An angle sensor reads a small magnet on the tail of a motor shaft. I need the part that holds the magnet there, on centre.

All distances run from the shaft's end. The shaft is 6.35 mm in diameter and stands 5 mm out of a brake. A flat, 2.7 mm from its axis, runs along it to its end. The magnet is a disc, 6 mm in diameter and 2.5 mm thick, magnetised across; its outer face belongs 4 mm beyond the shaft's end. The sensor board lies at 7 mm. The shaft is steel and would draw off the magnet's field if the two touched.

It turns at up to 1,875 rpm in a closed cover at about 80 °C and carries no load but its own weight. We need 6,000 a year.

The holder must not carry magnetic flux, so steel is out. Brass C360 is non-magnetic, stays firm at 80 °C and turns quickly from bar.

It is a cup with two bores on one axis. One is 6.4 mm and goes 4 mm over the shaft, which leaves 1 mm to the brake. The other is 6.1 mm and 2.5 mm deep, so the magnet sits flush at 4 mm beyond the shaft's end. A 1.5 mm web between them keeps the magnet off the steel.

Both joints are bonded, since there is hardly any load. The shaft's flat leaves a gap of 0.5 mm on one side; the round rest, over four fifths of the way about, centres and holds the cup. A 3 mm hole through the web lets air and spare adhesive escape. The outside is 10 mm, which leaves 1.8 mm of wall round the shaft.

The model, in FreeCAD:

```python
"""Magnet cup. Centres the encoder's magnet on the motor's tail shaft

z runs from the rim beside the brake toward the sensor board; the shaft's end lies at z = 4.
"""

import FreeCAD as App
import Part
from FreeCAD import Vector

LEAD_IN = 0.4
CUP_D, CUP_L, CUP_BORE, CUP_GRIP, CUP_VENT_D = 10, 8, 6.4, 4, 3
MAGNET_L = 2.5
MAGNET_SEAT_D = 6.1

# Half section as (radius, z)
section = [
    (CUP_BORE / 2 + LEAD_IN, 0),
    (CUP_D / 2 - LEAD_IN, 0),
    (CUP_D / 2, LEAD_IN),
    (CUP_D / 2, CUP_L - LEAD_IN),
    (CUP_D / 2 - LEAD_IN, CUP_L),
    (MAGNET_SEAT_D / 2 + LEAD_IN, CUP_L),
    (MAGNET_SEAT_D / 2, CUP_L - LEAD_IN),
    (MAGNET_SEAT_D / 2, CUP_L - MAGNET_L),
    (CUP_VENT_D / 2, CUP_L - MAGNET_L),
    (CUP_VENT_D / 2, CUP_GRIP),
    (CUP_BORE / 2, CUP_GRIP),
    (CUP_BORE / 2, LEAD_IN),
]
points = [Vector(r, 0, z) for r, z in section]
profile = Part.Face(Part.makePolygon(points + points[:1]))
cup = profile.revolve(Vector(0, 0, 0), Vector(0, 0, 1), 360)

result = cup
Part.show(result)
```
